- In a small biped's leg, this bracket is turned by the pitch servo and carries the leg's two pairs of links. One serves a hip; another stands upside down at an ankle.
- Datum: pitch axis along x, at the middle of the servo; y back, z up, as at the hip, in mm.
- Servo horn: face at x 22.5, M2 holes on a 15 circle, hub 9.5 across and 1.5 high. It is already fitted when the bracket comes on from below.
- A 9.9 pin, put in afterwards, bears outward from x -22.5.
- Link pivots on both sides, at (y, z) = (-6, -12) and (16.5, -20.75): M3 shoulder screws, shoulder 4 across, tightened to 0.8 N m. The links' inner faces are at x ±25.5.
- The servo block fills x ±20.2 and sweeps a radius of 43.2 through ±60°. Behind it, the round end of the roll yoke's cheek sweeps 43.34.
- Loads: 23.5 N of weight, 0.9 N m at stall.
- 200 a year.

The two cheeks have to be joined somewhere that the servo block never reaches. I put the web behind and below the axis, 38° under the horizontal, with its inner face at 43.7 ±0.2 mm. At 43.5 mm it would clear the yoke's end by only 43.5 - 43.34 = 0.16 mm, and a bend may well be 0.2 mm out, so the two could rub. At 43.7 mm the gap is 0.36 mm, and 0.16 mm of it is left at worst.

The piece is 1.5 mm aluminium, laser cut and bent twice. Its outer faces lie at 24 mm, 1.5 mm inside the links.

Because the horn is already on, its cheek ends in a fork open upward, with five screw holes. The other cheek has a closed 10 mm hole for the pin.

M3 at 0.8 N m is too much for three threads in aluminium. The four pivot holes are therefore 4.2 mm, for steel clinch nuts pressed in from inside. The 4 mm shoulder enters the hole and seats on the nut. At stall the links push and pull with up to 0.9 / 0.019 = 47 N, at full fold.

CAD program (FreeCAD, mm):

```python
"""Side plate right."""

import math
import FreeCAD as App
import Part
from FreeCAD import Vector

SHEET = 1.5
SETBACK = 2 * SHEET
PIP_IN = 2.5  # relief holes, from the ends of a bend
M2_CLEAR = 2.2
CLINCH_HOLE = 4.2
SPAN = 45  # between the cheeks of every driven bracket
CHEEK = SPAN / 2
HORN_CIRCLE = 7.5
FORK_THROAT, FORK_LOBE = 5.1, 2.4
IDLER_HOLE = 10
KNEE_PITCH, KNEE_BACK = 17.5, 22.5
FRONT_PIVOT = (-6, -12)  # from the pitch axis
REAR_PIVOT = (FRONT_PIVOT[0] + KNEE_BACK, FRONT_PIVOT[1] - KNEE_PITCH / 2)
PLATE_WEB_R, PLATE_WEB_ANGLE, PLATE_WEB_W, PLATE_DEPTH, PLATE_END = 45.2, 38, 9.5, 27, 7.5  # the web's inner face, at 43.7, clears the yoke's sweep by 0.36


def polar(radius, angle):
    return radius * math.cos(math.radians(angle)), radius * math.sin(math.radians(angle))


def turned(points, angle):
    c, s = polar(1, angle)
    return [(p[0] * c - p[1] * s, p[0] * s + p[1] * c, *p[2:]) for p in points]


def outline(x, points):
    """A face inside the points, given in y and z; a third number rounds that corner."""
    spots, rounds = [Vector(x, p[0], p[1]) for p in points], []
    for k, (point, here) in enumerate(zip(points, spots)):
        if len(point) == 2:
            rounds.append((here,))
            continue
        back = (spots[k - 1] - here).normalize()
        on = (spots[(k + 1) % len(spots)] - here).normalize()
        half = back.getAngle(on) / 2
        reach, rise = point[2] / math.tan(half), point[2] / math.sin(half) - point[2]
        rounds.append((here + back * reach, here + (back + on).normalize() * rise, here + on * reach))
    edges = []
    for this, following in zip(rounds, rounds[1:] + rounds[:1]):
        if len(this) == 3:
            edges.append(Part.Arc(*this).toShape())
        if (following[0] - this[-1]).Length > 1e-6:
            edges.append(Part.LineSegment(this[-1], following[0]).toShape())
    return Part.Face(Part.Wire(edges))


def fork(angle):
    """Outline of the open end that slides onto a horn; the bracket lies toward angle. It starts on the clockwise side."""
    wide, lobe, throat = HORN_CIRCLE + FORK_LOBE, FORK_LOBE, FORK_THROAT
    half = [(0, -wide), (-lobe, -wide, lobe), (-lobe, -throat, lobe), (throat, -throat, throat)]
    return turned(half + [(p[0], -p[1], *p[2:]) for p in reversed(half)], angle)


def fork_holes(angle):
    return [polar(HORN_CIRCLE, angle + 45 * k) for k in range(-2, 3)]


def round_end(radius, start, end):
    """Outline round the origin, anticlockwise from one angle to the other."""
    steps = math.ceil((end - start) / 90)
    step = (end - start) / steps
    turns = [(*polar(radius / math.cos(math.radians(step / 2)), start + step * (k + 0.5)), radius) for k in range(steps)]
    return [polar(radius, start), *turns, polar(radius, end)]


def holes(x, diameter, spots):
    """Cylinders through the cheek that starts at x."""
    return [Part.makeCylinder(diameter / 2, SHEET + 2, Vector(x - 1, y, z), X) for y, z in spots]


def bend(side):
    """The bend between the web and the cheek on one side, with a relief hole near each end; the web is still upright."""
    half = PLATE_WEB_W / 2
    x, y = side * (CHEEK + SHEET - SETBACK), PLATE_WEB_R - SETBACK
    section = Part.makePolygon([
        Vector(x, PLATE_WEB_R, -half),
        Vector(x, PLATE_WEB_R, half),
        Vector(x, PLATE_WEB_R - SHEET, half),
        Vector(x, PLATE_WEB_R - SHEET, -half),
        Vector(x, PLATE_WEB_R, -half),
    ])
    corner = Part.Face(section).revolve(Vector(x, y, 0), Vector(0, 0, -side), 90)
    outward = Vector(side, 1, 0).normalize()
    pips = [
        Part.makeCone(0.35 * SHEET, 0.7 * SHEET, 1.6 * SHEET, Vector(x, y, z) + outward * 0.7 * SHEET, outward)
        for z in (PIP_IN - half, half - PIP_IN)
    ]
    return corner.cut(pips)


X = Vector(1, 0, 0)
SIDES = (1, -1)


def make_side_plate_right():
    """Turned by the pitch servo of hip or ankle; carries the pivots of both links. Its origin is the pitch axis."""
    flat, half = PLATE_WEB_R - SETBACK, PLATE_WEB_W / 2
    tail = turned([(flat, half), (flat, -half)], -PLATE_WEB_ANGLE)
    belly = [(tail[1][0] - 4, -PLATE_DEPTH, 2), (-5, -PLATE_DEPTH, 6), (-11.5, -14, 6)]
    pivots = [FRONT_PIVOT, REAR_PIVOT]

    x = CHEEK
    horn_cheek = outline(x, tail + belly + fork(-90) + [(10.5, -4, 3)]).extrude(X * SHEET)
    horn_cheek = horn_cheek.cut(holes(x, M2_CLEAR, fork_holes(-90)) + holes(x, CLINCH_HOLE, pivots))

    x = -CHEEK - SHEET
    idler_cheek = outline(x, tail + belly + round_end(PLATE_END, 45, 160)[::-1]).extrude(X * SHEET)
    idler_cheek = idler_cheek.cut(holes(x, IDLER_HOLE, [(0, 0)]) + holes(x, CLINCH_HOLE, pivots))

    width = SPAN - 2 * SHEET
    web = Part.makeBox(width, SHEET, PLATE_WEB_W, Vector(-width / 2, PLATE_WEB_R - SHEET, -half))
    web = web.multiFuse([bend(s) for s in SIDES])
    web.rotate(Vector(0, 0, 0), X, -PLATE_WEB_ANGLE)

    return web.multiFuse([horn_cheek, idler_cheek]).removeSplitter()


result = make_side_plate_right()
Part.show(result)
```
